In two main joints of a spray robot, this gear passes the motor's torque, at most 110 N m at up to 614 rpm, to the centre gear of a hollow reducer. From the centre gear's flat face as zero, a Ø83.96 spigot stands 3.5 mm high among six M6 threads, 11 mm deep, on a Ø106 circle; the motor's pinion (27 teeth, module 2, 20°) runs 117 mm off centre from −1 to 19 mm, and a bearing of 90 × 115 × 13 mm, which must carry the gear's free end, lies from 20 to 33 mm. A cable tube of Ø70 passes through the middle, the greased room is Ø190 with its floor at 22 mm, and 600 gears are needed a year.

A centre distance of 117 mm and 27 pinion teeth leave 90 teeth. They are 18 mm wide, 1 mm inside the pinion's at each end, so small shifts cost no contact. The tooth force is 110 / 0.09 = 1.2 kN, or about 75 MPa at the root.

The bearing covers the screw circle, so the screws go in first, with their heads sunk 7 mm, 1 mm below the face. Six M6 at about 9 kN hold 6 × 9 × 0.12 × 53 = 343 N m by friction. A 2 mm shoulder keeps the bearing off the wheel's face, and the Ø76 bore clears the tube by 3 mm.

The blank is turned from 16MnCr5, drilled, hobbed and case-hardened. The pilot is then ground, and the bearing seat on an arbor that fits it, so that they share an axis.

The model, in CadQuery:

```python
"""Large wheel. z = 0 is the reducer's seat in its housing: the centre gear's flat face, the brief's zero, lies at z = -38, and the brief's heights run from there toward -z."""

import math
import cadquery as cq

RING_GRIP = 0.012
EDGE = 0.4  # turned edges
CLEAR = {6: 6.6}
SINK = {6: 11}
PRESSURE_ANGLE, MAIN_BACKLASH = 20, 0.1  # off each tooth of the spur pairs ahead of the main reducers

# hollow cycloidal reducer 200C, for J1 and J2
tube_d = 70
hub_pilot, hub_pcd, hub_m = 84, 106, 6
teeth = 90
z0, z1 = -56, -38
bearing_d, bearing_w = 90, 13

MAIN_MODULE = 2


def mirrored(points):
    """The same places, seen from the other side."""
    return [(x, -y) for x, y in points]


def gap_side(module, teeth, r, backlash):
    """A point at radius r on the involute flank of the gap that lies on +x."""
    pitch, pressure = module * teeth / 2, math.radians(PRESSURE_ANGLE)
    roll = math.acos(pitch * math.cos(pressure) / r)
    angle = (math.pi * module / 4 + backlash / 2) / pitch - math.tan(pressure) + pressure + math.tan(roll) - roll
    return r * math.cos(angle), r * math.sin(angle)


wheel_r = MAIN_MODULE * (teeth + 2) / 2
bore = tube_d / 2 + 3
seat = (bearing_d + RING_GRIP) / 2
pilot = hub_pilot / 2
end = z0 - 2 - bearing_w

wheel = (
    cq.Workplane("XZ")
    .polyline([
        (bore + EDGE, end), (seat - EDGE, end), (seat, end + EDGE),
        (seat, z0 - 2), (seat + 2 - EDGE, z0 - 2), (seat + 2, z0 - 2 + EDGE), (seat + 2, z0),
        (wheel_r - EDGE, z0), (wheel_r, z0 + EDGE), (wheel_r, z1 - EDGE), (wheel_r - EDGE, z1),
        (pilot + EDGE, z1), (pilot, z1 - EDGE), (pilot, z1 - 4),
        (bore + EDGE, z1 - 4), (bore, z1 - 4 - EDGE), (bore, end + EDGE),
    ])
    .close()
    .revolve(360, (0, 0, 0), (0, 1, 0))
)

# screws of the hub, sunk from the bearing's side
wheel = (
    wheel.copyWorkplane(cq.Workplane(cq.Plane((0, 0, z0), (1, 0, 0), (0, 0, -1))))
    .polarArray(hub_pcd / 2, 0, 360, 6)
    .cboreHole(CLEAR[hub_m], SINK[hub_m], hub_m + 1)
)

# spur teeth
root, tip = wheel_r - 2.25 * MAIN_MODULE, wheel_r + 0.1 * MAIN_MODULE
flank = [gap_side(MAIN_MODULE, teeth, root + (tip - root) * k / 4, MAIN_BACKLASH) for k in range(5)]
gap = (
    cq.Workplane("XY", origin=(0, 0, z0 - 1))
    .spline(flank)
    .lineTo(tip + MAIN_MODULE, 0)
    .lineTo(*mirrored(flank)[-1])
    .spline(mirrored(flank)[::-1])
    .close()
    .extrude(z1 - z0 + 2)
    .val()
)
gaps = cq.Workplane("XY").polarArray(0, 0, 360, teeth).eachpoint(lambda loc: gap.moved(loc))

result = wheel.cut(gaps)
```
